A gripper's free-running finger, 4 mm thick with a reamed 5.0 mm bore, needs a pivot that holds its near face 13 mm above a 2 mm aluminium plate. The plate has a reamed 5.0 mm hole at the pivot's place, and that position must carry through accurately because the finger's teeth mesh with a neighbour's. The finger swings less than 30° and loads the pivot with up to 35 N sideways, everything must stay within 10 mm of the pivot's axis, and 200 are needed a year.

The tooth mesh depends on the pivot's position, so the post locates itself by a spigot, 4.96 mm in the plate's 5.0 mm hole, and not by a screw. The spigot is 1.8 mm long, short of the plate's thickness, so a screw and washer behind the plate pull the shoulder down tight.

The body is 8 mm across and 13 mm long. The finger's 35 N acts 15 mm above the plate and tries to tilt the post with 525 N·mm. The shoulder bears on a ring 7.4 mm across outside its chamfer and 5.0 mm inside. With 140 N from the screw the post would be on the point of tipping over the rim; about 390 N keeps the whole ring seated, and an M3 tightened to 0.5 N·m gives about 800 N.

The journal is 4.92 mm across, a running fit, and 4.3 mm long, so the finger keeps 0.3 mm of end play when the outer washer is tight. At its root the load bends it with about 7 MPa.

It is turned from brass, a good bearing surface for slow swinging. One 2.5 mm hole runs right through and is tapped M3 for 7 mm from each end.

The part in build123d (millimetres):

```python
"""Pivot post. Its shoulder stands on the gripper plate (z = 0), with a spigot in the plate's reamed hole. Both ends are tapped."""

from build123d import *

SHEET = 2
M3 = 3
M3_CORE = 2.5
EDGE_BREAK = 0.3
LUG_Z = 26.5
LUG_T = 2.5
SPLINE_TOP = 42
HORN_H = 5
HORN_SOCKET_L = 3
HORN_Z = SPLINE_TOP - HORN_SOCKET_L
HORN_FACE = HORN_Z + HORN_H
FINGER_T = 4
FINGER_BORE = 5
FINGER_Y = HORN_FACE - LUG_Z - LUG_T - SHEET / 2
PIVOT_D, PIVOT_L = 8, FINGER_Y - SHEET / 2
PIVOT_JOURNAL_D, PIVOT_JOURNAL_L = FINGER_BORE - 0.08, FINGER_T + 0.3  # running fit and end play
PIVOT_HOLE_D, PIVOT_THREAD_L = 5, 7
PIVOT_SPIGOT_D, PIVOT_SPIGOT_L = PIVOT_HOLE_D - 0.04, SHEET - 0.2
ON_FLOOR = (Align.CENTER, Align.CENTER, Align.MIN)
FLIP = Rot(180, 0, 0)

top = PIVOT_L + PIVOT_JOURNAL_L
with BuildPart() as post:
    Cylinder(PIVOT_D / 2, PIVOT_L, align=ON_FLOOR)
    chamfer(post.edges().filter_by(GeomType.CIRCLE), EDGE_BREAK)
    with Locations((0, 0, PIVOT_L)):
        Cylinder(PIVOT_JOURNAL_D / 2, PIVOT_JOURNAL_L, align=ON_FLOOR)
    with Locations(FLIP):
        Cylinder(PIVOT_SPIGOT_D / 2, PIVOT_SPIGOT_L, align=ON_FLOOR)
    ends = post.edges().group_by(Axis.Z)
    chamfer(ends[0] + ends[-1], EDGE_BREAK)
    Hole(M3_CORE / 2)
    with Locations(Pos(0, 0, top), Pos(0, 0, -PIVOT_SPIGOT_L) * FLIP):
        CounterSinkHole(M3 / 2, M3 / 2 + 0.1, PIVOT_THREAD_L, 90)

result = post.part
```
